This is the left roll-control surface of a survey aircraft that cruises at 21 m/s. It turns 20° each way on a fixed 3 mm carbon rod. Positions along the rod are from the control horn. The surface may reach from 146 mm inboard to 296 mm outboard, and 50 mm behind the rod. The wing's ribs and the ends of this bay stand 2.1° off square to the rod, so at the trailing edge both limits lie 1.8 mm further inboard. The wing's trailing edge, which it continues, lies 3.3 mm lower than the rod.

The rod is held at its inboard end and by two 3 mm wing ribs, 76 and 276 mm outboard, whose lugs reach into the surface. The horn is a 2 mm plate, 8 mm long where it enters from below, 10 to 18 mm behind the rod. Air loads make 0.15 N m about the rod. At stall the servo pushes the horn with 44 N. It lives outdoors, in dew and sun. 150 a year are wanted.

Light weight behind the hinge and a true bore along the whole length ask for a hollow piece with its ribs inside. PA12 powder printing makes that in one go, and paint closes the surface.

The section is a teardrop: a 6.4 mm nose radius about the rod, then flat sides to the trailing edge 3.3 mm lower. The walls are 0.9 mm. The ends, the horn's seat and the places round the two lugs stay solid. A 4.1 mm hole runs from end to end to let the powder out.

The rod has 0.3 mm of play in a 3.3 mm bore. Seats at both ends take plain bushes, 4.5 mm outside, which centre it there. Between them the surface bows under load until its bore bears on the rod beside the inner lug: at stall with about 37 N on 4.4 mm of bore, or 3 MPa, which PA12 stands. Slots 4.6 mm wide clear the rib lugs, and one 2.2 mm wide takes the horn with glue.

At 439 mm it is longer than the printer's room, so it is laid out at 45° and built corner to corner.

The model, in CadQuery:

```python
"""Left aileron, tilted as it is printed.

It is drawn as the right one, with x aft, y outboard and z up from the rod at the horn, then tilted and mirrored; the wing's up is +Y in the result.
"""

import math
import cadquery as cq

BOND = 0.1  # glue line
PRINT_WALL = 0.9
TIP_Y = 1110
EDGE = 0.45
AILERON_Y = 668
AILERON_CHORD = 50
AILERON_NOSE = 6.4
AILERON_Z = 3.3
AILERON_HORN_Y = 814
RIB_Y = {"Hinge": 890, "Outer": 1090}
ARM_THICK = 2
HINGE_ROD = 3
HORN_SLOT = (10, 18)
HINGE_BUSH = (4.5, 3)


def block(x0, x1, y0, y1, z0, z1):
    return cq.Workplane(origin=(x0, y0, z0)).box(x1 - x0, y1 - y0, z1 - z0, centered=False)


def rod(diameter, x, z, y0, y1):
    """A cylinder along y, from y0 to y1."""
    return cq.Workplane("XZ", origin=(x, y0, z)).circle(diameter / 2).extrude(y0 - y1)


def teardrop(nose, chord, drop, y0, y1, inset=0):
    """A control surface's section about its hinge, extruded from y0 to y1."""
    radius, end = nose - inset, chord - 14 * bool(inset)
    tail = [(end, -drop * end / chord + side * (EDGE + (nose - EDGE) * (1 - end / chord) - inset)) for side in (1, -1)]
    turns = [math.atan2(z, x) + side * math.acos(radius / math.hypot(x, z)) for (x, z), side in zip(tail, (1, -1))]
    upper, lower = ((radius * math.cos(t), radius * math.sin(t)) for t in turns)
    return (
        cq.Workplane("XZ", origin=(0, y0, 0))
        .moveTo(*upper)
        .threePointArc((-radius, 0), lower)
        .lineTo(*tail[1])
        .lineTo(*tail[0])
        .close()
        .extrude(y0 - y1)
    )


def control_surface(nose, chord, drop, y0, y1, ribs):
    """A hollow surface along y, from y0 to y1; ribs: (y, thickness)."""
    walls = sorted([(y0, 8), (y1, 8), *ribs, (0, 7)])
    surface = teardrop(nose, chord, drop, y0, y1)
    for (a, thick_a), (b, thick_b) in zip(walls, walls[1:]):
        if b - a < thick_a + thick_b:
            continue
        surface = surface.cut(teardrop(nose, chord, drop, a + thick_a / 2, b - thick_b / 2, PRINT_WALL))
    bush, depth = HINGE_BUSH
    return (
        surface
        .cut(rod(4.1, 6.4, -drop / 8, y0 - 1, y1 + 1))  # lets the powder out
        .cut(rod(HINGE_ROD + 0.3, 0, 0, y0 - 1, y1 + 1))
        .cut(rod(bush + BOND, 0, 0, y0, y0 + depth))
        .cut(rod(bush + BOND, 0, 0, y1 - depth, y1))
        .cut(block(HORN_SLOT[0] - BOND, HORN_SLOT[1] + BOND, -ARM_THICK / 2 - BOND, ARM_THICK / 2 + BOND, -10, 10))
    )


AILERON_ENDS = AILERON_Y - AILERON_HORN_Y + 0.7, TIP_Y - AILERON_HORN_Y - 2.4

lugs = [RIB_Y[name] - AILERON_HORN_Y for name in ("Hinge", "Outer")]
aileron = control_surface(AILERON_NOSE, AILERON_CHORD, AILERON_Z, *AILERON_ENDS, [(-75, 1), (lugs[0], 9), (175, 1), (lugs[1], 9)])
for y in lugs:
    aileron = aileron.cut(block(-10, 6, y - 2.2, y + 2.4, -10, 10))

# an aileron is longer than the printer's room, and stands in it corner to corner
part = aileron.rotate((0, 0, 0), (1, 0, 0), 90).rotate((0, 0, 0), (0, 1, 0), 45)

result = part.mirror("XZ")
```
